Cable ties hold a robot's harness to flat steel bars at six places. Something soft has to lie between bar and harness, so that the wires don't chafe as they twist and the tie can grip without crushing them.

At five places the harness crosses the bar, which is 10 or 12 mm wide along the harness. At the elbow it runs lengthwise on a 12 mm wide bar, and the tie goes round both; a braid covers the harness there from the bar's free end to the tie. At the tightest place the tie's two openings leave 10 mm between them across the harness. The bundle is 11.5 to 15 mm thick, and its wires carry some grease. The piece will be glued on. One size should serve everywhere: 3,000 a year.

One small rectangle can suit all six places if it is sized by the tightest. Across the harness it is 10 mm, which just fits between the tie's openings. Along the harness it is 12 mm: where the harness crosses the bar, it covers the wider bars fully and stands 1 mm past each edge of the narrower ones, so the wires don't rub on steel.

The elbow's bar it covers only in part: 1 mm stays bare along each edge, and the bar runs on past both ends of the pad. The pad holds the harness 2 mm off the steel at the tie. Toward the bar's free end the braid takes the rubbing; toward the other end the wires must be led clear of the bar.

It is 2 mm thick. The rubber is NBR because the wires are greasy, at a firm 90 Shore A so that the tie doesn't squeeze it away. Flat sheet and a plain outline make die cutting the obvious process. The corners are rounded by 1 mm.

The model, in FreeCAD:

```python
"""Rubber pad."""

import FreeCAD as App
import Part
from FreeCAD import Vector

TIE_PAD = (12, 10, 2)
PAD_R = 1

length, width, thickness = TIE_PAD

pad = Part.makeBox(length, width, thickness, Vector(-length / 2, -width / 2, 0))
corners = [e for e in pad.Edges if abs(e.CenterOfMass.z - thickness / 2) < 1e-6]

result = pad.makeFillet(PAD_R, corners)
Part.show(result)
```
